Wanted: the sliding arm that carries the torch head of a welding carriage out over the seam. x runs outward from the track's centre, with the arm at mid-travel; it slides 45 mm either way.

- The guide runs from x = -3.5 to 68.5. Its channel will be cut to suit your bar, up to 50 mm wide and 18 mm thick, with 0.05 mm of play in height over the finished bar.
- The housing's wall stands at x = -101.5. A weld nut on it, for the spindle that drives the nut block, reaches in to x = -94.5 and 1 mm below the arm's top.
- On top, a nut block is held by two M5 screws from above at x = -30, y = ±12.5.
- Also on top, the head's bracket pivots on an M6 screw at x = 141 and is locked by another at x = 171. It turns ±35 degrees. Its leg hangs past the arm's end, with the inner face 44 mm from the pivot. Two screw heads, 8.5 mm across, stand 5 mm out of that face at y = ±20, level with the arm.

Head and torch weigh 52 N, acting at x = 245. Sag there must stay under 0.5 mm with the arm fully out. The ways see grinding dust. 300 a year.

Fully out, the load hangs 245 + 45 - 68.5 = 221.5 mm beyond the guide. The bar also bends within the guide, which holds it at two edges 71.5 mm apart. A 45 x 15 mm bar of 6061-T6 then sags 52 × 221.5² × (221.5 + 71.5) / (3 × 69,000 × 12,656) = 0.29 mm. The guide's play adds 0.05 × 221.5 / 71.5 = 0.15 mm, which makes 0.44 mm in all and meets the limit. At 10 mm thick the bending alone would be 0.96 mm and miss it. Stress at the guide is only 7 MPa.

The bar is milled on all sides, because it is its own slideway, and hard anodised against dust.

The inner end is at x = -48. Fully out, the arm still fills all but 0.5 mm of the guide; fully in, it stops 8.5 mm short of the wall and 1.5 mm short of the weld nut. The outer end is at x = 176. With the bracket at 35 degrees its corners pass the leg by 3 mm. On the way there they pass its screw heads by only 1 mm, and an arm 2 mm longer would strike those. The end corners have 1 mm chamfers.

All four screw holes are tapped right through, so chips and dust fall out.

The model, in CadQuery:

```python
"""Cross arm."""

import cadquery as cq

BODY_LEFT = -103
BUSH_L = 10
COLLAR_L = 8
ARM_W = 45
ARM_T = 15
ARM_ENDS, CROSS_TRAVEL = (-48, 176), 90
NUT_BLOCK, NUT_BLOCK_SCREWS = (20, 34, 24), (-12.5, 12.5)
NUT_BLOCK_X = BODY_LEFT + BUSH_L + COLLAR_L + (CROSS_TRAVEL + NUT_BLOCK[0]) / 2
SWIVEL_X = 141
SWIVEL_R = 30

arm = (
    cq.Workplane("XY")
    .box(ARM_ENDS[1] - ARM_ENDS[0], ARM_W, ARM_T, centered=(False, True, False))
    .translate((ARM_ENDS[0], 0, -ARM_T))
    .edges("|Z")
    .chamfer(1)
)
arm = (
    arm.faces(">Z")
    .workplane(origin=(0, 0, 0))
    .pushPoints([(NUT_BLOCK_X, y) for y in NUT_BLOCK_SCREWS])
    .hole(5)
)
arm = (
    arm.faces(">Z")
    .workplane(origin=(0, 0, 0))
    .pushPoints([(SWIVEL_X, 0), (SWIVEL_X + SWIVEL_R, 0)])
    .hole(6)
)

result = arm
```
